- Column in the middle of a birdcage clock. It holds a perch and guides the tube that turns the dial above.
- Heights are from the floor's top face, on the tube's axis.
- Floor: 1 mm brass sheet with a reamed 6.0 mm hole.
- Under the floor: the hour wheel, top face at -3.1. It must not be able to climb out of mesh.
- Hour tube: 3.0 mm in diameter, one turn in 12 hours, right through the post.
- Tube bearing: a bush of 4.02 mm outside, 3 mm long, top at +33.9.
- Dial neck: 7.6 mm in diameter, lower end at +34.4, turning with the tube. No gap should show beneath it.
- Perch: two arms on one level line at +31.2, each with a spigot 2.44 mm in diameter and 2.2 mm long.
- Room: 14 mm across, because a moving bird stands beside it.
- Light handling loads only. Dark finish. 1,500 a year.

Everything on this column shares one axis, so it is turned from brass bar and bored right through. The bore is reamed to 4.0 mm, which grips the bearing bush by 0.02 mm and clears the tube by 0.5 mm all round.

Outside it measures 9 mm. That leaves a 2.5 mm wall, so the 2.2 mm perch spigots end short of the bush. One cross hole of 2.5 mm takes both arms and keeps them in line.

The foot is a 5.94 mm spigot, soldered in the floor. It is 2.6 mm long, more than the sheet needs, so that its end stands 0.5 mm over the hour wheel and holds it down.

The top, at 34.9 mm, has a recess 8 mm wide and 1 mm deep. The dial's neck dips 0.5 mm into it and turns with 0.2 mm of side clearance, which hides the joint. The post is then blackened, with its seats masked.

The part in CadQuery (millimetres):

```python
"""Post. Its spigot ends just over the hour wheel and keeps that down."""

import cadquery as cq

play = 0.06
ledge_z = 44.6
floor_t = 1
floor_z = ledge_z + floor_t
post_d = 9
post_bore = 4
post_spigot_d = 6
post_spigot = 2.6
post_top = 80.5
post_recess = 1
perch_z = 76.8
perch_spigot_d = 2.5
neck_d = 7.6
lead = 0.15

post_h = post_top - floor_z
post_recess_d = neck_d + 0.4

perch_hole = (
    cq.Workplane("YZ", origin=(0, 0, perch_z - floor_z))
    .circle(perch_spigot_d / 2)
    .extrude(post_d, both=True)
)

result = (
    cq.Workplane("XY")
    .circle(post_d / 2)
    .extrude(post_h)
    .faces(">Z")
    .chamfer(lead)
    .faces("<Z")
    .workplane()
    .circle((post_spigot_d - play) / 2)
    .extrude(post_spigot)
    .faces("<Z")
    .chamfer(lead)
    .faces(">Z")
    .workplane()
    .cboreHole(post_bore, post_recess_d, post_recess)
    .cut(perch_hole)
)
```
